- Sits between the flat top of a survey aircraft's landing gear and the curved belly of its pod, and passes the landing load to the plywood inside.
- Datum: the wheel axle's station; heights below the boom's axis.
- The gear's flat top is 66 mm long fore and aft, at 108 mm.
- Four M5 bolts pass up at ±17 mm fore and aft and ±34 mm across. The plywood's underside is at 65 mm.
- The belly is 1.2 mm polycarbonate. On the centreline it lies at 90 mm 35 mm ahead of the datum, 98 mm at it and 105 mm 35 mm behind. At the datum, 46 mm out, it lies at 92 mm.
- The belly has a 17 mm hole round each bolt.
- With 320 N on one wheel, 258 mm out, two neighbouring bolt positions are pressed with about 690 N each.
- 100 a year, used on grass and dusty tracks.

A thin polycarbonate belly would be crushed if the gear were bolted up against it. So four posts, 16 mm across, go through the belly's holes with 0.5 mm of play all round and bear on the plywood. Each has a 7 mm bore for the bolt, which leaves 143 mm² of nylon at its chamfered top. At 690 N that is 4.8 MPa before the bolt's preload, small for PA12.

Round the posts a 70 x 92 mm block fills the wedge between the flat gear and the belly, on the centreline from about 17 mm thick in front to under 3 mm behind. It covers the whole bolt pattern. Its top copies the belly with 0.15 mm for glue, which also seals the holes against dust. A 10 x 76 mm slot between the bolts takes out material that carries nothing. The seal sets its width: the belly's holes start 8.5 mm from the datum and the slot reaches 5 mm, which leaves 3.5 mm of glued face beside each hole. A 20 mm slot would reach 10 mm and lay 1.5 mm of each hole open, where only the gear bolted up below would keep dust out.

One face flat, one doubly curved and four posts: sintering makes this in one go, and the block is painted.

CAD program (FreeCAD, mm):

```python
"""Gear saddle. X runs aft, with the wheel axle at 365; Z runs up from the boom's axis, so heights below it are negative."""

import math

import FreeCAD as App
import Part
from FreeCAD import Vector

SIDES = (1, -1)  # right, left
BOND = 0.15
THICK_PLY = 6
LEAD_IN = 0.4
POD = [(40, 29, 55, 0, 2, 2, 28), (50, 43, 63, -21, 2.2, 2.2, 26), (85, 61, 78, -52, 2.5, 2.4, 20), (140, 75, 87, -73, 2.8, 2.6, 10),
       (206, 83, 91, -80, 3, 2.7, 0), (300, 89, 92, -86, 3.1, 2.8, 0), (415, 91, 91, -108, 3.2, 3, 0), (560, 88, 88, -128, 3.2, 3.2, 0),
       (700, 85, 86, -133, 3.2, 3.4, 0), (772, 83, 82, -126, 3.2, 3.3, 0), (830, 76, 77, -97, 3.1, 3, 0), (870, 71, 73, -79, 3.1, 2.8, 0),
       (970, 55, 57, -56, 2.8, 2.6, 0), (1050, 35, 37, -36, 2.4, 2.3, 0), (1106, 20, 20, -20, 2, 2, 0)]
SEAM_X = 206
POD_END = POD[-1][0]
DRAFT = 3
POD_STATIONS = tuple(range(SEAM_X, POD_END + 1, 25))
GEAR_PLATE_Z = -59
AXLE_X = 365
BOW_Z = -108
GEAR_BOLTS, SADDLE, POST_D = (34, 68), (70, 92), 16


def sin(angle):
    return math.sin(math.radians(angle))


def cos(angle):
    return math.cos(math.radians(angle))


def tan(angle):
    return math.tan(math.radians(angle))


def grid(length, width):
    return [(a * length / 2, b * width / 2) for a in SIDES for b in SIDES]


def boss(x, y, d, z0, z1):
    """A round feature along z at x, y."""
    return Part.makeCylinder(d / 2, z1 - z0, Vector(x, y, z0))


def peg(x, y, d, z0, z1):
    """A spigot with a lead-in at its upper end."""
    tip = Part.makeCone(d / 2, d / 2 - LEAD_IN, LEAD_IN, Vector(x, y, z1 - LEAD_IN))
    return boss(x, y, d, z0, z1 - LEAD_IN).fuse(tip)


def block(x, y, z):
    """A box between two values on each axis."""
    return Part.makeBox(x[1] - x[0], y[1] - y[0], z[1] - z[0], Vector(x[0], y[0], z[0]))


def last_at(values, x):
    """The index of the last of the rising values that is not above x."""
    return sum(v <= x for v in values) - 1


def through(rows, x):
    """The row at x, on curves that pass through the rows and never overshoot them."""
    k = min(max(last_at([r[0] for r in rows], x), 0), len(rows) - 2)
    rates = [[(v - u) / (b[0] - a[0]) for u, v in zip(a, b)] for a, b in zip(rows, rows[1:])]
    slopes = [rates[0], *([2 * p * q / (p + q) if p * q > 0 else 0 for p, q in zip(a, b)] for a, b in zip(rates, rates[1:])), rates[-1]]
    h = rows[k + 1][0] - rows[k][0]
    t = (x - rows[k][0]) / h
    return [(1 + 2 * t) * (1 - t) ** 2 * a + t * (1 - t) ** 2 * h * p + t * t * (3 - 2 * t) * b + t * t * (t - 1) * h * q
            for a, b, p, q in zip(rows[k], rows[k + 1], slopes[k], slopes[k + 1])]


def spline(points, start, end):
    """The smooth cubic through the points at parameters 0, 1, 2 and so on, with start and end as its end derivatives."""
    last = len(points) - 1
    weights, parts = [0], [start]
    for i in range(1, last):
        weights.append(1 / (4 - weights[-1]))
        parts.append(((points[i + 1] - points[i - 1]) * 3 - parts[-1]) * weights[-1])
    slopes = [end]
    for weight, part in zip(reversed(weights), reversed(parts)):
        slopes = [part - slopes[0] * weight] + slopes
    poles = [points[0], points[0] + start / 3]
    for i in range(1, last):
        poles.append((points[i] + slopes[i] / 3) * 2 - (points[i + 1] - slopes[i + 1] / 3))
    poles += [points[-1] - end / 3, points[-1]]
    curve = Part.BSplineCurve()
    curve.buildFromPolesMultsKnots(poles, [4] + [1] * (last - 1) + [4], [float(k) for k in range(last + 1)], False, 3)
    return curve.toShape()


def pod_arch(x, up, inset=0):
    """The upper (1) or lower (-1) half of the section at x, inset under the skin; drawn right to left."""
    row, ahead, behind = (through(POD, x + step) for step in (0, -1, 1))
    half, top, bottom = (row[i] - way * inset * math.hypot(1, (behind[i] - ahead[i]) / 2) for i, way in ((1, 1), (2, 1), (3, -1)))
    mid = row[6] if x < SEAM_X else 0
    high, power = (top - mid, row[4]) if up > 0 else (bottom - mid, row[5])
    lean = tan(DRAFT) * abs(high)
    turns = [k * 0.9 for k in range(201)]
    rise = [sin(t) ** (2 / power) if 0 < k < 200 else 0 for k, t in enumerate(turns)]
    fine = [Vector(x, (half - lean * r) * math.copysign(abs(cos(t)) ** (2 / power), cos(t)), mid + high * r)
            for t, r in zip(turns, rise)]
    run = [0]
    for a, b in zip(fine, fine[1:]):
        run.append(run[-1] + (b - a).Length)
    points = [fine[0]]
    for k in range(1, 12):
        s = run[-1] * k / 12
        i = last_at(run, s)
        points.append(fine[i] + (fine[i + 1] - fine[i]) * ((s - run[i]) / (run[i + 1] - run[i])))
    points.append(fine[-1])
    ways = [Vector(0, -lean, way * high).normalize() * (run[-1] / 12) for way in SIDES]
    return spline(points, *ways)


def pod_outline(x, inset=0):
    return Part.Wire([pod_arch(x, up, inset) for up in SIDES])


def pod_body(stations, inset=0):
    return Part.makeLoft([pod_outline(x, inset) for x in stations], True, False, False, 8)


GEAR_BOLTS_AT = [(AXLE_X + x, y) for x, y in grid(*GEAR_BOLTS)]

length, width = SADDLE
saddle = block((AXLE_X - length / 2, AXLE_X + length / 2), (-width / 2, width / 2), (BOW_Z, BOW_Z + 40))
corners = [e for e in saddle.Edges if e.BoundBox.ZLength > 39]
saddle = saddle.makeFillet(8, corners)
saddle = saddle.cut(pod_body(POD_STATIONS, -BOND))
saddle = saddle.cut(block((AXLE_X - 5, AXLE_X + 5), (-38, 38), (BOW_Z, BOW_Z + 40)))  # narrow enough to leave a glued face round the belly's holes
saddle = saddle.fuse([peg(x, y, POST_D, BOW_Z, GEAR_PLATE_Z - THICK_PLY) for x, y in GEAR_BOLTS_AT])  # posts carry the landing load past the shell
saddle = saddle.removeSplitter()
saddle = saddle.cut([boss(x, y, 7, BOW_Z, GEAR_PLATE_Z) for x, y in GEAR_BOLTS_AT])

result = saddle
Part.show(result)
```
